A folding quadcopter carries one of its rotors on this arm, which swings 120° by hand about a vertical pivot. The datum is the pivot axis at the height of the beam's underside, x along the beam. The frame's spigot is 4.2 across with 0.6° of draft, and rises from a floor at z = 3.9 to 9.1. The rotor axis is at (75.5, -7.5); its lower bush, 4.6 across and 2.3 long, stands on z = 1.2. An 8 x 20 motor lies along y = -7.5 with its axis at z = 5.6, from x = 47 to 67, and needs cooling air. A lid closes the arm from above; its screw posts are at (14.5, -7.5), (42.6, -7.5) and (64.9, -7.5 ± 6.3), ending at z = 6.4, 6.0 and 5. A detent ring is screwed on the root, 3.6 from the pivot at 148° and -164°. Thrust is 0.57 N, the rotor's reaction 12 N·mm. A 2 g guard clips under the rotor. Yearly need: 200,000.

Motor, gears and leads go in from above, so the arm is an open channel, 11 mm wide with a 1 mm floor, which a mould forms in one main direction. ABS takes the knocks and the tapping screws.

Thrust on a 76 mm lever bends the root with 43 N·mm. A sleeve round the spigot carries it. Its bore is 4.4 mm with the spigot's own draft, so the 0.2 mm play stays even along its length. The underside steps up to z = 4 at the root, to lie on the frame's floor.

Three saddles carry the motor, and a low rib at each end holds it lengthwise with about 0.4 mm to spare. Four slots in the floor let air in. The bush is pressed into an eight-sided seat, 0.07 mm tight across the flats. Wells from below take the lid's four screws, and two tabs with windows beside them hold the guard.

The model, in build123d:

```python
"""Rear right arm."""

import functools
import math
from build123d import *

WALL = 1.1
RIB = 1.0
DRAFT, LEAST_DRAFT = 0.8, 0.6
CRUSH = 0.07
PILOT = 1.1
CLEAR = 1.6
SINK = 3.1
FRONT_Z = 30
PIVOT_D = 4.2
PIVOT_PLAY = 0.2
REACH, BEAM_Y, BEAM_W, BEAM_H = 75.5, -7.5, 11, 12
ROOT_R, ROOT_Z0, ROOT_Z1 = 5.2, 4, 10.7
OUTER_KNEE, INNER_KNEE = (11, 5), (15.5, 7)  # where the neck turns into the beam, and its radius
BELLY_RAMP, LID_RAMP = (23, 31.5), (20, 27)
ARM_FLOOR, LID_Z = 1.0, BEAM_H - WALL
POD_R = 9.6
POD_STEP = 7
POD_NOSE = 12.5
POD_NOSE_R = 6.5
LUG_X, LUG_Y, LUG_D, LUG_H = REACH - 10.6, 6.3, 4.8, 5
BEAM_SCREWS = (14.5, 42.6)
VENT_L, VENT_W, VENT_Y = 3.8, 1.5, 2.1
UNDER_VENTS = (54.2, 60.8)
SADDLES = (49.2, 57.5, 64.3)
LEG_X, LEG_L, LEG_W, LEG_TAPER, LEG_HOLLOW = REACH + 4.3, 8.4, 11, 1.9, 19
HOOK_X, HOOK_Y = REACH - 3.6, 3.3
DISC_SCREW_R = 3.6
DISC_HOLE_ANGLE = 132
BUMP_ANGLE = -32
MOTOR_D = 8
MOTOR_L = 20
MOTOR_Z, MOTOR_FACE = 5.6, 8.5  # height of its axis; its front face from the rotor's axis
SHAFT_D = 1.5
BUSH_D = 4.6
BUSH_L = 2.3
BUSH_Z = (1.2, 11.1)
TOP, SIDE, FRONT = Plane.XY, Plane.YZ, Plane.XZ  # FRONT's heights run toward -y


def lean(height, draft=DRAFT):
    return abs(height) * math.tan(math.radians(draft))


def polar(r, angle, about=(0, 0)):
    return about[0] + r * math.cos(math.radians(angle)), about[1] + r * math.sin(math.radians(angle))


def rect(x0, x1, y0, y1, r=0):
    return [(x0, y0, r), (x1, y0, r), (x1, y1, r), (x0, y1, r)]


def centred(x, y, w, h, r=0):
    return rect(x - w / 2, x + w / 2, y - h / 2, y + h / 2, r)


def corners(points, grow):
    """The polygon (x, y, corner radius) moved out by grow; each corner is a point, or the three points of its arc."""
    spots = [Vector(p[0], p[1]) for p in points]
    hand = math.copysign(1, sum(a.cross(b).Z for a, b in zip(spots, spots[1:] + spots[:1])))
    found = []
    for k, spot in enumerate(spots):
        a, b = (spot - spots[k - 1]).normalized(), (spots[(k + 1) % len(spots)] - spot).normalized()
        na, nb = Vector(a.Y, -a.X) * hand, Vector(b.Y, -b.X) * hand
        mitre, bulge = (na + nb) / (1 + na.dot(nb)), math.copysign(1, a.cross(b).Z * hand)
        if len(points[k]) < 3 or not points[k][2]:
            found.append([spot + mitre * grow])
            continue
        r = bulge * max(points[k][2] + bulge * grow, 0.15)
        centre = spot + mitre * (grow - r)
        found.append([centre + n * r for n in (na, mitre.normalized(), nb)])
    return found


def belt(*wheels):
    """The outline that runs anticlockwise round circles (x, y, r); a negative r is a hollow bend."""
    def outline(grow):
        normals = []
        for a, b in zip(wheels, wheels[1:] + wheels[:1]):
            span = Vector(b[0] - a[0], b[1] - a[1])
            normals.append(math.degrees(math.atan2(span.Y, span.X) - math.acos((a[2] - b[2]) / span.length)))
        found = []
        for (x, y, r), start, end in zip(wheels, normals[-1:] + normals, normals):
            wrap = (end - start) % 360 - 360 * (r < 0)
            found.append([Vector(polar(r + grow, start + wrap * f, (x, y))) for f in (0, 0.5, 1)])
        return found
    return outline


def prism(outline, *levels, on=TOP):
    """An extrusion whose outline stands out by grow at each (height, grow): drafts and chamfers, in true planes and cones."""
    rings = [[[on.from_local_coords((p.X, p.Y, height)) for p in corner] for corner in (outline(grow) if callable(outline) else corners(outline, grow))]
             for height, grow in levels]
    faces = []
    for ring in (rings[0], rings[-1]):
        arcs = [Edge.make_three_point_arc(*corner) for corner in ring if len(corner) == 3]
        faces.append(Face(Wire(arcs + [Edge.make_line(ring[k - 1][-1], corner[0]) for k, corner in enumerate(ring)])))
    for low, high in zip(rings, rings[1:]):
        for k, (a, b) in enumerate(zip(low, high)):
            faces.append(Face(Wire.make_polygon([low[k - 1][-1], a[0], b[0], high[k - 1][-1]])))
            if len(a) == 3:
                arc, other = Edge.make_three_point_arc(*a), Edge.make_three_point_arc(*b)
                if (arc.arc_center - other.arc_center).cross(on.z_dir).length > 1e-6:
                    faces.append(Face.make_surface_from_curves(arc, other))
                    continue
                axis = Axis(arc.arc_center, (a[1] - a[0]).cross(a[2] - a[1]).normalized())
                faces.append(Face.revolve(Edge.make_line(a[0], b[0]), math.degrees(arc.length / arc.radius), axis))
    return Solid(Shell(faces))


def drafted(outline, base, tip, draft=DRAFT, grow=0, on=TOP):
    """A rib, pad or pocket: its size holds at base, and it narrows toward tip."""
    return prism(outline, (base, grow), (tip, grow - lean(tip - base, draft)), on=on)


def sketched(outline, plane, grow=0):
    """The sketch of an outline, in lines and arcs."""
    ring = outline(grow) if callable(outline) else corners(outline, grow)
    with BuildSketch(plane, mode=Mode.PRIVATE) as sketch:
        with BuildLine():
            for before, corner in zip(ring[-1:] + ring, ring):
                Line(before[-1], corner[0])
                if len(corner) == 3:
                    ThreePointArc(*corner)
        make_face()
    return sketch.sketch


def straight(outline, start, end, grow=0, on=TOP):
    """An extrusion without draft, between two heights over a plane."""
    with BuildPart(mode=Mode.PRIVATE) as feature:
        extrude(sketched(outline, on.offset(start), grow), end - start, dir=on.z_dir)
    return feature.solid()


def turned(profile, x=0, y=0, on=TOP):
    """A revolve of (radius, height) about the normal of a plane at x, y; a third number rounds that corner."""
    centre = on.from_local_coords((x, y, 0))
    with BuildPart(mode=Mode.PRIVATE) as feature:
        revolve(sketched(profile, Plane(centre, x_dir=on.x_dir, z_dir=-on.y_dir)), Axis(centre, on.z_dir))
    return feature.solid()


def peg(x, y, d, base, tip, draft=DRAFT, on=TOP):
    """A boss, pin or hole: d across at base, narrowing toward tip."""
    return turned([(0, base), (d / 2, base), (d / 2 - lean(tip - base, draft), tip), (0, tip)], x, y, on)


def seat(x, y, d, mouth, floor, on=TOP):
    """A round seat or pilot hole without draft, with a lead-in at its mouth."""
    lead = math.copysign(min(0.3, d / 8), floor - mouth)
    return turned([(0, mouth - lead), (d / 2 + abs(lead), mouth - lead), (d / 2 + abs(lead), mouth), (d / 2, mouth + lead), (d / 2, floor), (0, floor)], x, y, on)


def crush_seat(x, y, d, mouth, floor):
    """An eight-sided seat for a part of diameter d, which it grips with its flats."""
    lead = math.copysign(0.3, floor - mouth)
    octagon = [polar((d - CRUSH) / 2 / math.cos(math.pi / 8), 22.5 + 45 * k, (x, y)) for k in range(8)]
    return prism(octagon, (mouth - lead, 0.2), (mouth, 0.2), (mouth + lead, 0), (floor, 0))


def screw_way(x, y, outside, head, through, sink=SINK, clear=CLEAR, on=TOP):
    """Counterbore from outside down to the face under the head, and the clearance hole on to through."""
    return turned([(0, outside), (sink / 2 + lean(head - outside), outside), (sink / 2, head), (clear / 2, head), (clear / 2, through), (0, through)], x, y, on)


def common(first, *others):
    for other in others:
        first = Part() + first.intersect(other)
    return first


BEAM_EDGES = (BEAM_Y - BEAM_W / 2, BEAM_Y + BEAM_W / 2)
BEAM_PLAN = belt((0, 0, ROOT_R), (OUTER_KNEE[0], BEAM_EDGES[0] + OUTER_KNEE[1], OUTER_KNEE[1]), (REACH - 3, BEAM_EDGES[0] + 2, 2),
                 (REACH - 3, BEAM_EDGES[1] - 2, 2), (INNER_KNEE[0], BEAM_EDGES[1] + INNER_KNEE[1], -INNER_KNEE[1]))
POD_PLAN = belt((REACH, BEAM_Y, POD_R), (REACH + POD_NOSE - POD_NOSE_R, BEAM_Y, POD_NOSE_R))
LEG_PLAN = belt(*[(LEG_X, BEAM_Y + s * (LEG_W - LEG_L) / 2, LEG_L / 2) for s in (-1, 1)])
LUGS = [(LUG_X, BEAM_Y + s * LUG_Y) for s in (-1, 1)]
LEAD_EYE, *DISC_SCREWS = [polar(DISC_SCREW_R, BUMP_ANGLE + angle) for angle in (DISC_HOLE_ANGLE, 180, -DISC_HOLE_ANGLE)]
BEAM_SCREW_SEATS = [(BEAM_SCREWS[0], BEAM_Y, ROOT_Z0 + 1.3, 6.4), (BEAM_SCREWS[1], BEAM_Y, 4.9, 6.0)]  # x, y, face under the head, top of the well
LUG_SEAT = LUG_H - WALL


def arm_band(under, over):
    """The arm seen from the side, between two lines that step from the root's height to the beam's: (x0, x1, root z, beam z)."""
    low, high = [[(-20, root), (x0, root), (x1, beam), (REACH + 20, beam)] for x0, x1, root, beam in (under, over)]
    return straight(low + high[::-1], -30, 30, on=FRONT)


def vents(places, z0, z1):
    return [straight(centred(x, BEAM_Y + s * VENT_Y, VENT_L, VENT_W, 0.4), z0, z1) for x in places for s in (-1, 1)]


def motor_bed():
    return peg(BEAM_Y, MOTOR_Z, MOTOR_D, REACH - MOTOR_FACE - MOTOR_L, REACH - MOTOR_FACE, 0, on=SIDE)


def pod_wall(grow):
    return turned([(0, POD_STEP - 1), (POD_R + grow - 0.05, POD_STEP - 1), (POD_R + grow - 0.05, POD_STEP), (POD_R + grow - 0.1, LID_Z), (0, LID_Z)], REACH, BEAM_Y)


def arm_room(leg, wall=ARM_FLOOR):
    """The channel in the arm, the gear well in its pod, and the hollow of the leg."""
    with BuildPart() as room:
        add(common(drafted(BEAM_PLAN, BEAM_H, 0, LEAST_DRAFT, -wall), arm_band((*BELLY_RAMP, ROOT_Z0 + wall, wall), (*LID_RAMP, 13, 14))))
        add(peg(REACH, BEAM_Y, 2 * (POD_R - wall - 0.1), BEAM_H, wall, LEAST_DRAFT))
        if leg:
            add(prism(LEG_PLAN, (wall + 0.5, -wall - 0.2), (wall - ARM_FLOOR - LEG_HOLLOW, -wall - 0.1 - LEG_TAPER * LEG_HOLLOW / FRONT_Z)))
    return room.part


def arm_screw_ways():
    return [*[screw_way(x, y, -1, head, top + 0.1) for x, y, head, top in BEAM_SCREW_SEATS], *[screw_way(x, y, -1, LUG_SEAT, LUG_H + 0.1, SINK - 0.2) for x, y in LUGS]]


@functools.cache
def arm(leg):
    """The channel that carries motor and rotor; leg adds a leg to stand on, which this arm does not have."""
    bush_top = BUSH_Z[0] + BUSH_L - 0.3
    with BuildPart() as part:
        add(prism(BEAM_PLAN, (0, -lean(POD_STEP)), (POD_STEP, 0), (BEAM_H, -lean(BEAM_H - POD_STEP))))
        add(arm_band((*BELLY_RAMP, ROOT_Z0, 0), (*LID_RAMP, ROOT_Z1 - WALL, LID_Z)), mode=Mode.INTERSECT)
        add([prism(POD_PLAN, (0, -0.4), (0.3, -0.1), (POD_STEP, 0.02)), pod_wall(0)])
        add([peg(*polar(POD_R - 0.2, s * 38, (REACH, BEAM_Y)), 2.6, POD_STEP - 0.5, LID_Z) for s in (-1, 1)])  # ribs that locate a guard
        if leg:
            add(prism(LEG_PLAN, (0.5, 0), (0.4 - FRONT_Z, -LEG_TAPER), (-FRONT_Z, -LEG_TAPER - 0.3)))
            add(prism(LEG_PLAN, (-FRONT_Z - 1, -LEG_TAPER - 1.15), (-LEG_HOLLOW - WALL, -LEG_TAPER - 1.3)), mode=Mode.SUBTRACT)
        add(arm_room(leg), mode=Mode.SUBTRACT)
        # Pivot sleeve, bosses of the disc, screw wells, lugs, and the seat of the lower bush
        add([peg(0, 0, PIVOT_D + 2.05, ROOT_Z0 + 0.5, ROOT_Z1 - WALL), *[peg(x, y, 3.0, ROOT_Z0 + 0.5, ROOT_Z1 - WALL) for x, y in DISC_SCREWS],
             *[peg(x, y, SINK + 2, ROOT_Z0 + 0.5 if x < BELLY_RAMP[0] else 0.5, top) for x, y, _, top in BEAM_SCREW_SEATS],
             *[peg(x, y, LUG_D, LUG_H, 0) for x, y in LUGS], peg(REACH, BEAM_Y, BUSH_D + 2.3, 0.5, bush_top)])
        if leg:
            add(common(drafted(centred(REACH, BEAM_Y, BUSH_D + 2.4, LEG_W), ARM_FLOOR, -LEG_HOLLOW - 0.3, -LEAST_DRAFT), arm_room(leg, ARM_FLOOR / 2)))
        # Saddles and end stops of the motor
        add([drafted(centred(x, BEAM_Y, RIB, BEAM_W - 1), 0.5, MOTOR_Z - 1.6) for x in SADDLES]
            + [drafted(centred(x, BEAM_Y, RIB, BEAM_W - 1), 0.5, 2.8) for x in (REACH - MOTOR_FACE + 0.55, REACH - MOTOR_FACE - MOTOR_L - 0.8)])
        add(motor_bed(), mode=Mode.SUBTRACT)
        # Hooks for a guard under the pod, each beside its window
        add([drafted(centred(HOOK_X, BEAM_Y + s * HOOK_Y, 3.2, RIB, 0.3), 0.5, -2.4) for s in (-1, 1)])
        add([straight(centred(HOOK_X, BEAM_Y + s * (HOOK_Y + 1.6), 3.0, 1.6, 0.3), -1, ARM_FLOOR + 0.1) for s in (-1, 1)] + vents(UNDER_VENTS, -1, ARM_FLOOR + 0.1), mode=Mode.SUBTRACT)
        add([*lug_slots(), guard_notch(), guard_hole(), pivot_bore(), crush_seat(REACH, BEAM_Y, BUSH_D, bush_top, BUSH_Z[0]),
             *[seat(x, y, PILOT, ROOT_Z1 - WALL, 5.8) for x, y in DISC_SCREWS], *arm_screw_ways()], mode=Mode.SUBTRACT)
        add(peg(REACH, BEAM_Y, SHAFT_D + 0.6, BUSH_Z[0] + 0.1, BUSH_Z[0] - 0.3), mode=Mode.SUBTRACT)  # room under the shaft
    return part.part


def pivot_bore():
    r, top = (PIVOT_D + PIVOT_PLAY) / 2, ROOT_Z1 - WALL
    return turned([(0, ROOT_Z0), (r + 0.3, ROOT_Z0), (r, ROOT_Z0 + 0.3), (r - lean(top - ROOT_Z0 - 0.3, LEAST_DRAFT), top), (0, top)])


def lug_slots():
    return [drafted(centred(x, y, 3.4, 5), BEAM_H, LUG_H, LEAST_DRAFT) for x, y in LUGS]


def guard_notch():
    return drafted(rect(REACH + POD_NOSE - 1.1, REACH + POD_NOSE + 2, BEAM_Y - 2.3, BEAM_Y + 2.3), POD_STEP + 0.5, POD_STEP - 3, 2)


def guard_hole():
    return drafted(centred(REACH + POD_R + 0.4, BEAM_Y, 1.3, 3.4, 0.4), -1, POD_STEP - WALL)


result = arm(False)
```
